- Guides one carbon brush of a DC motor and brings it its current: 9.9 A continuous, 43 A for 200 ms.
- Datum: commutator surface, radius 25 mm from the motor's axis.
- Brush: 16 x 5 mm, 20 long when new, sliding radially; it wears by 10 mm.
- Spring behind it: 6 mm outside, 10.4 long with a new brush. It ends on a 16.6 mm contact plate that a cap presses on this piece, at 30.4 mm from the datum.
- Supply lead: ring lug for M3, 5.8 mm wide, near the commutator end.
- Surroundings: an insulating layer of at least 1.2 mm must fit between this piece and a 22 mm bore, and grip it firmly.
- Carbon dust, about 80 °C.
- Two per motor, 6,000 a year.

Current enters at the lug, flows up the box to the contact plate and reaches the brush through its braid. So the guide itself is the conductor, and brass C360 both conducts and cuts well. It is turned and drilled from bar, milled, then broached.

The outside is 19 mm, which leaves 1.5 mm a side in the 22 mm bore. The length of 28.9 mm reaches from 1.5 mm above the commutator to the contact plate.

The broached slot is 16.1 x 5.1 mm, 0.05 mm clear of the brush on each face. The spring is wider than the slot, so a 6.4 mm bore runs down its middle.

Near the inner end a milled pocket, 6 mm wide, gives the lug a flat seat with an M3 thread. It stops about 1 mm short of the slot. Two 2.5 mm cross holes, 20 mm up, let the insulation lock in.

The model, in build123d:

```python
"""Brush box. The broached slot guides the brush, and the bore in its middle the spring and braid.

z = 0 is the inner end, 1.5 above the commutator's surface, and z points away from the commutator.
"""

from build123d import *

PITCH = {3: 0.5, 4: 0.7, 5: 0.8, 6: 1}
COMMUTATOR_D = 50
BRUSH_A = 16
BRUSH_T = 5
BRUSH_L = 20
BRUSH_PLAY = 0.1
BRUSH_SPRING = dict(wire=0.4, outer=6, active_coils=14, free_length=42, fitted_length=10.4)  # 2.9 N, and 2 N after 10 of wear
BOX_R = 26.5
BOX_D = 19
BOX_EDGE = 0.3
BOX_BORE = 6.4
ANCHOR_Z = 20
TERMINAL, TERMINAL_W = (2, -6.6, 6.5), 6  # the lug's seat in the box
BRUSH_TOP = COMMUTATOR_D / 2 + BRUSH_L
BOX_L = BRUSH_TOP + BRUSH_SPRING["fitted_length"] - BOX_R
UP = (Align.CENTER, Align.CENTER, Align.MIN)


def ring_section(bore, outside, length, edge=0.0, z=0.0):
    with BuildSketch(Plane.XZ) as sketch:
        with Locations((bore / 2, z)):
            Rectangle((outside - bore) / 2, length, align=Align.MIN)
        if edge:
            chamfer(sketch.vertices(), edge)
    return sketch.sketch


ANCHORS = [(0, side * TERMINAL[1], ANCHOR_Z) for side in (-1, 1)]

with BuildPart() as box:
    revolve(ring_section(BOX_BORE, BOX_D, BOX_L))
    chamfer(box.edges().filter_by(lambda edge: edge.geom_type == GeomType.CIRCLE and edge.radius > BOX_BORE), BOX_EDGE)
    Box(BRUSH_A + BRUSH_PLAY, BRUSH_T + BRUSH_PLAY, BOX_L, align=UP, mode=Mode.SUBTRACT)
    with BuildSketch(Plane.YZ.offset(TERMINAL[0])):
        with Locations((TERMINAL[1] - TERMINAL_W / 2, TERMINAL[2])):
            SlotCenterToCenter(TERMINAL_W, TERMINAL_W)
    extrude(amount=BOX_D, mode=Mode.SUBTRACT)
    with Locations(Pos(TERMINAL) * Rot(0, 90, 0)):
        Hole(3 / 2)
    with Locations(*[Pos(anchor) * Rot(0, 90, 0) for anchor in ANCHORS]):  # the insulation fills these
        Hole((3 - PITCH[3]) / 2)

result = box.part
```
